A prosthetic finger ends in this part, and the cord that closes the finger ends in it too. Working from its hinge: the fingertip may reach up to 28 mm ahead, and the finger is 17.4 mm thick at the hinge, which lies 1 mm above mid-thickness.

The joint opens 14° and closes 55°, and the neighbour's face gives half of each. At rest the tip is bent 18° from the neighbour. The hinge is a rubber strip, 10 × 2 mm, 8 mm free and arched 36°, with a 6.5 mm tab for this part. It should stay in at a 100 N pull.

The 1 mm cord arrives 5 mm below the hinge and pulls with up to 60 N. A fitter must be able to replace it by hand, and it must not stand out where the finger grips. Make it for 150 hands a year, each scaled to its wearer.

The cord has to hold 60 N yet come out by hand, so it loops through the pad and is knotted, with no clamp. It enters by a 2.5 mm bore, leaves the pad 3.5 mm from the fingertip, and goes back in 9.5 mm from it. Between the two holes it lies in a groove 1.6 mm wide, sunk below the gripping surface. The knot sits in a 3.6 mm recess in the root face, placed low to clear the hinge strip's slot.

The tip ends 25 mm from the hinge in a rounded dome that curls 1.5 mm toward the nail. Its root face stands back 0.95 mm above the hinge, as the stop for opening, and leans 27.5° below it for closing.

The strip's tab is glued into a blind slot with 0.15 mm of play and a stepped roof, which keys the glue against a pull. PLA printed upright suits a part that changes with every wearer.

CAD program (FreeCAD, mm):

```python
"""Middle tip."""

import math
import FreeCAD as App
import Part
from FreeCAD import Vector

FINGER_LINK = (10, 2, 8, 6.5, 36, 0.5)  # width, thick, web, tab, bend, key
KEY_STEP = 1.2
GLUE_LINE = 0.15
LENGTH, BEND, LEVER = 25, 18, 5
r0, r1 = 8.7, 8.2
OPENING, CLOSING = -14, 55
BREADTH = 0.98  # width to thickness
TIP_SWELL, TIP_DOME = 0.4, 1.15  # the dome's length to its radius
TIP_LIFT = 1.5  # the tip curls toward the nail
FINGER_RISE = 1  # of the hinges, above the middle of the section
FINGER_FULLNESS = 2.4
CORD_HOLE_D = 2.5
KNOT_D, KNOT_DEPTH, KNOT_COVER = 3.6, 3.5, 3.2  # the knot's room lies low, clear of the link's pocket
PAD_HOLES, PAD_GROOVE = (9.5, 3.5), 1.6  # from the fingertip; between them the cord lies sunk in the pad
LOOP_BACK, FINGER_LOOP_DEPTH = 2.5, 3  # where the far hole meets the cord's bore


def tan(degrees):
    return math.tan(math.radians(degrees))


def placed(x, turn):
    """A place on the X axis, turned about Y."""
    return App.Placement(Vector(x, 0, 0), App.Rotation(Vector(0, 1, 0), turn))


def oval(turn, fullness):
    """A point of the unit section: 2 is a circle, more is squarer."""
    c, s = math.cos(turn), math.sin(turn)
    r = (abs(c) ** fullness + abs(s) ** fullness) ** (-1 / fullness)
    return r * c, r * s


def ring(points):
    """A smooth closed section through points."""
    curve = Part.BSplineCurve()
    curve.interpolate(Points=points, PeriodicFlag=True, Parameters=[float(i) for i in range(len(points) + 1)])
    return Part.Wire([curve.toShape()])


def oval_section(place, half_w, z0, z1, fullness, count=20):
    """A section across the X axis of place."""
    spots = [oval(2 * math.pi * (k / count - 0.25), fullness) for k in range(count)]
    return ring([place.multVec(Vector(0, u * half_w, (z0 + z1) / 2 + v * (z1 - z0) / 2)) for u, v in spots])


def rod(start, end, d, past=0):
    """A round tool from start to end, running past both."""
    way = (end - start).normalize()
    return Part.makeCylinder(d / 2, (end - start).Length + 2 * past, start - way * past, way)


def across(wire, y0, y1):
    """A profile in XZ as a tool from y0 to y1."""
    return Part.Face(wire.translated(Vector(0, y0, 0))).extrude(Vector(0, y1 - y0, 0))


DOME = [(math.sin(math.radians(a)), math.cos(math.radians(a))) for a in range(0, 85, 12)]  # along, across


def gap_sketch(seam, back, fore, reach=30):
    """The seam and the wedge of a joint."""
    points = [
        (-seam, reach), (-seam, -seam / tan(back)), (-reach * tan(back), -reach),
        (reach * tan(fore), -reach), (seam, -seam / tan(fore)), (seam, reach), (-seam, reach),
    ]
    return Part.makePolygon([Vector(x, 0, z) for x, z in points])


def link_pocket():
    """The blind slot for the tab ahead of the joint, with the room for the glue's key and that for the web."""
    width, thick, web, tab, bend, key = FINGER_LINK
    # Where the arched web runs into the +X tab; X points along the tab. The web's ends lie level with the hinge, about which it then rolls.
    root = placed(web / math.radians(bend) * math.sin(math.radians(bend / 2)), bend / 2)
    # A pocket's floor falls away from the tab's root no faster than the web may bend.
    lip_radius = web / math.radians(bend + CLOSING - OPENING) - thick / 2 - GLUE_LINE
    half, end = thick / 2 + GLUE_LINE, tab + GLUE_LINE
    step, stop = Vector(tab / 2, 0, half), Vector(end, 0, half)
    up = Vector(-math.sin(math.radians(bend / 2)), 0, math.cos(math.radians(bend / 2)))
    slot = [Vector(-web, 0, half), step, step + up * KEY_STEP, stop + up * key, stop, Vector(end, 0, -half), Vector(0, 0, -half)]
    lip_end = Vector(-lip_radius, 0, -half - lip_radius)
    lip_middle = Vector(-lip_radius * math.sqrt(0.5), 0, -half - lip_radius * (1 - math.sqrt(0.5)))
    lip = Part.Arc(slot[-1], lip_middle, lip_end).toShape()
    rest = [lip_end, Vector(-web, 0, lip_end.z), slot[0]]
    pocket = Part.Wire(Part.makePolygon(slot).Edges + [lip] + Part.makePolygon(rest).Edges)
    return across(pocket, -width / 2 - GLUE_LINE, width / 2 + GLUE_LINE).transformed(root.toMatrix())


def tip_cord():
    """The corners of the cord's loop in a fingertip: the bend inside, and the mouths of the far and the near hole in the pad."""
    rises = [max(1 - x / (TIP_DOME * r1), 0) for x in PAD_HOLES]
    near, far = [(LENGTH - x, TIP_LIFT * a * a - FINGER_RISE - r1 * math.sqrt(1 - a * a)) for x, a in zip(PAD_HOLES, rises)]
    return [along.multVec(Vector(x, 0, z)) for x, z in ((far[0] - LOOP_BACK, -FINGER_LOOP_DEPTH), far, near)]


def digit_section(place, r, rise=0):
    middle = rise - FINGER_RISE
    return oval_section(place, r * BREADTH, middle - r, middle + r, FINGER_FULLNESS)


along = placed(0, BEND / 2)
dome, count = TIP_DOME * r1, 6
sections = []
for i in range(count):
    t = i / count
    place = along * placed((LENGTH - dome) * t, -BEND / 2 * (1 - t) ** 2)
    sections.append(digit_section(place, r0 + (r1 - r0) * t + 4 * TIP_SWELL * t * (1 - t)))
for a, b in DOME:
    sections.append(digit_section(along * placed(LENGTH - dome * (1 - a), 0), r1 * b, TIP_LIFT * a * a))
segment = Part.makeLoft(sections, True, False, False, 8)

seam_half = (r0 - FINGER_RISE) * tan(-OPENING / 2)  # it shuts at the end of its opening travel
segment = segment.cut(across(gap_sketch(seam_half, CLOSING / 2, CLOSING / 2), -20, 20))
segment = segment.cut(link_pocket())

root_mouth = Vector(LEVER * tan(CLOSING / 2), 0, -LEVER)  # where the cord leaves the wedge's face
bend, far, near = tip_cord()
segment = segment.cut(rod(root_mouth, bend, CORD_HOLE_D, past=1.2))
depth = r0 + FINGER_RISE - KNOT_COVER
knot, inward = root_mouth * (depth / -root_mouth.z), (bend - root_mouth).normalize()
segment = segment.cut(rod(knot - inward * KNOT_D, knot + inward * KNOT_DEPTH, KNOT_D))
segment = segment.cut(rod(bend, far * 2 - bend, CORD_HOLE_D - 0.1, past=0.8))
middle = (root_mouth + bend) * 0.5
segment = segment.cut(rod(near * 2 - middle, middle, CORD_HOLE_D - 0.2))
sink = Vector(0, 1, 0).cross(near - far).normalize() * (PAD_GROOVE / 2)
groove = Part.makePolygon([far + sink, near + sink, near - sink * 3, far - sink * 3, far + sink])
segment = segment.cut(across(groove, -PAD_GROOVE / 2, PAD_GROOVE / 2))

result = segment.removeSplitter()
Part.show(result)
```
